Four ball blocks guide the carriage of a TV lift, two on each side. Each is screwed to the carriage's side sheet with four M5 screws, 32 mm apart across the rail and 36 along it. Its steel top is 44 mm wide and 51 long; the plastic end seals beyond that must stay free.

Between block and sheet there is a gap of 1 mm on the drawing. As folded, welded and coated, it comes out anywhere from 0.5 to 1.5 mm, and differs at each block. Fill it to within a tenth, so that the blocks run without strain. The worst block carries 1.5 kN along the joint's face. The fitter measures each gap and must find the right filler at once. Bedroom air, no maintenance. 600 a year go into products.

The gap is known only when the carriage is finished, so the thickness can't be one number. I make a flat plate in a range from 0.5 to 1.5 mm in steps of 0.1, drawn at 1 mm, and the fitter picks from the range. A tenth can't be seen, so among plain plates the fitter couldn't find the right one at once. Each plate therefore bears its thickness in figures 5 mm high in the middle of its face, which the laser marks lightly, 0.05 mm deep, as it cuts. Any burr that the mark raises is rubbed off, since it would add to the thickness.

Laser cutting suits this: one outline, cut from whichever sheet is needed. Galvanised sheet may be off its nominal thickness by up to about 0.1 mm, and half a step adds 0.05, which makes 0.15 and is too much. So each sheet is measured first, and used only if it lies within 0.05 mm of its step: 0.05 + 0.05 = 0.1 mm, as asked. The sheet is galvanised, so it needs no paint, which would add thickness that nobody measured and could creep under the screws. It is left bare. At the cut edges and in the thin lines of the mark, the zinc beside them protects the steel.

The outline is 44 x 50 mm with 3 mm corners: the block's full width, and just short of its 51 mm steel top, so nothing presses on the seals. Four 5.5 mm holes let the M5 screws through. The screws clamp the stack, and the load crosses it by friction over nearly the whole face.

The part in CadQuery (millimetres):

```python
"""Slide shim."""

import cadquery as cq

SIDES = (1, -1)
CLEAR = {3: 3.4, 4: 4.5, 5: 5.5, 6: 6.6, 8: 9}  # clearance holes
SLIDE_GUIDE = dict(wide=20, high=17.5, long=77.5, across=44, over=30, skirt=4.6, screw=5, holes=(36, 32), deep=6)
GUIDE_SHIM = 1
SLIDE_SHIM = (50, 44)
FIGURES = (7, 0.05)  # type size, which makes them 5 high, and depth


def square(a, b):
    """The corners of a hole pattern a by b."""
    return [(s * a / 2, t * b / 2) for s in SIDES for t in SIDES]


shim = (
    cq.Workplane("XY")
    .rect(*SLIDE_SHIM[::-1])
    .extrude(GUIDE_SHIM)
    .edges("|Z")
    .fillet(3)
    .faces(">Z")
    .workplane(origin=(0, 0, 0))
    .pushPoints(square(*SLIDE_GUIDE["holes"][::-1]))
    .hole(CLEAR[5])
    .faces(">Z")
    .workplane(origin=(0, 0, 0))  # its thickness, marked by the laser and not cut through
    .text(f"{GUIDE_SHIM:.1f}", FIGURES[0], -FIGURES[1])
)

result = shim
```
